- On a walking toy's crankshaft, this part drives the neck's gear and carries the output gear, which must be able to slip round.
- Shaft: 3 mm square steel, 82 rpm. Datum: the inner face of a retaining clip, 7 mm across.
- Neck gear: nylon, 28 teeth, module 0.6, shift −0.4, 12.6 mm away, teeth from 0.4 to 3.4 mm. It turns at half speed.
- Behind those teeth, from 0.4 mm back past the clip, an eccentric on the neck gear sweeps to 8 mm from that gear's axis.
- Output gear: bore 6.55 mm, from 10 to 14 mm. A spring pushes it toward the clip with 17 N.
- Worst neck torque at this part: 12 mN m, when the head is held.
- End play between the two axes: 0.6 mm.
- Yearly need: 50,000.

One acetal piece does three jobs along the shaft: pinion, thrust shoulder and bearing sleeve. Acetal slides well under the nylon output gear.

Half speed against 28 teeth means 14. Their tips reach 5.04 mm, and 5.04 + 8 exceeds the 12.6 mm spacing, so they would strike the eccentric. They start 1.3 mm from the clip, 0.9 mm clear of it, which is more than the end play. Only a 7 mm round seat reaches back to the clip. The teeth still overlap the neck gear by 2.1 mm, enough for 12/4.2 = 2.9 N.

An 8 mm hub forms the shoulder at 10 mm and passes the spring's 17 N straight to the clip, so the press fit carries no thrust. The sleeve is 6.37 mm at its tip and ends 0.2 mm short of the gear's face.

The 2.96 mm square hole grips over the first 7 mm only, with relieved corners. Beyond that it is wider, so the press fit can't swell the sleeve.

The part in CadQuery (millimetres):

```python
"""Neck pinion. Its back bears on a clip; its hub is the shoulder, and its sleeve the bearing, on which the output gear slips.

Z runs along the shaft, from the clip toward the output gear; the clip's inner face, the brief's datum, lies at z = -13.
"""

import math
import cadquery as cq

PIN_DRAFT = 0.6
PLAY = 0.2
LEAD_IN = 0.3
COARSE = 0.6
SHIFT = 0.4
PINION_TOOTH, DEDENDUM = (1, 0.02), 1.4  # addendum and thinning, in modules
NECK_PINION = 14
OUTPUT_X = (-3, 1)
NECK_PINION_X = (-11.7, -8.5)
SHAFT = 3
SHAFT_SEAT = 6
SHAFT_PRESS, CORNER_RELIEF = 2.96, 0.35  # the hole grips the shaft on its flats only, strained by 1.3 %
CLIP_X = 13
CLIP = (7, 0.6, 2.85)
HUB_D = 8
SLEEVE_D = 6.4


def spread(length, draft=PIN_DRAFT):
    return abs(length) * math.tan(math.radians(draft))


def level(z):
    return cq.Workplane("XY", origin=(0, 0, z))


def teeth(plane, module, count, shift):
    """A spur gear's outline: 20 degree involute, with a tooth on X."""
    pitch, pressure = module * count / 2, math.radians(20)
    addendum, thinning = PINION_TOOTH
    base, root, tip = pitch * math.cos(pressure), pitch + module * (shift - DEDENDUM), pitch + module * (shift + addendum)

    def involute(angle):
        return math.tan(angle) - angle

    def at(r, flank, tooth):
        half = (math.pi / 2 + 2 * shift * math.tan(pressure) - thinning) / count + involute(pressure) - involute(math.acos(min(base / r, 1)))
        angle = 2 * math.pi * tooth / count + flank * half
        return r * math.cos(angle), r * math.sin(angle)

    low = max(base, root)
    middle = 0.6 * low + 0.4 * tip
    outline = plane.moveTo(*at(root, -1, 0))
    for k in range(count):
        outline = (
            outline.lineTo(*at(low, -1, k))
            .threePointArc(at(middle, -1, k), at(tip, -1, k))
            .lineTo(*at(tip, 1, k))
            .threePointArc(at(middle, 1, k), at(low, 1, k))
            .lineTo(*at(root, 1, k))
            .lineTo(*at(root, -1, k + 1))
        )
    return outline.close()


def press_hole(start, end):
    """A square hole for the crankshaft, its corners relieved by rounds."""
    pitch = SHAFT_PRESS - CORNER_RELIEF
    return (
        level(start)
        .rect(SHAFT_PRESS, SHAFT_PRESS)
        .extrude(end - start)
        .rarray(pitch, pitch, 2, 2)
        .circle(CORNER_RELIEF)
        .extrude(end - start)
    )


def drafted_hole(start, end, width, radius):
    """A square hole with rounded corners, narrower by the draft at its end."""
    inset = spread(end - start)
    mouth = cq.Sketch().rect(width, width).vertices().fillet(radius)
    floor = cq.Sketch().rect(width - 2 * inset, width - 2 * inset).vertices().fillet(radius - inset)
    return level(start).placeSketch(mouth, floor.moved(cq.Location((0, 0, end - start)))).loft(ruled=True)


(back, face), sleeve_end = NECK_PINION_X, OUTPUT_X[1] - PLAY
sleeve_r = (SLEEVE_D - 0.03) / 2

# clip seat, hub and sleeve
body = (
    cq.Workplane("XZ")
    .polyline([
        (0, -CLIP_X),
        (CLIP[0] / 2, -CLIP_X),
        (CLIP[0] / 2, face),
        (HUB_D / 2 + spread(OUTPUT_X[0] - face), face),
        (HUB_D / 2, OUTPUT_X[0]),
        (sleeve_r + spread(sleeve_end - OUTPUT_X[0], 0.5), OUTPUT_X[0]),
        (sleeve_r, sleeve_end),
        (0, sleeve_end),
    ])
    .close()
    .revolve(360, (0, 0, 0), (0, 1, 0))
    .faces(">Z")
    .edges()
    .chamfer(LEAD_IN)
)

pinion = (
    body.union(teeth(level(back), COARSE, NECK_PINION, SHIFT).extrude(face - back))
    .cut(press_hole(-CLIP_X, -SHAFT_SEAT))
    .cut(drafted_hole(OUTPUT_X[1], -SHAFT_SEAT, SHAFT + 2 * 0.28, 0.5))
)

result = pinion
```
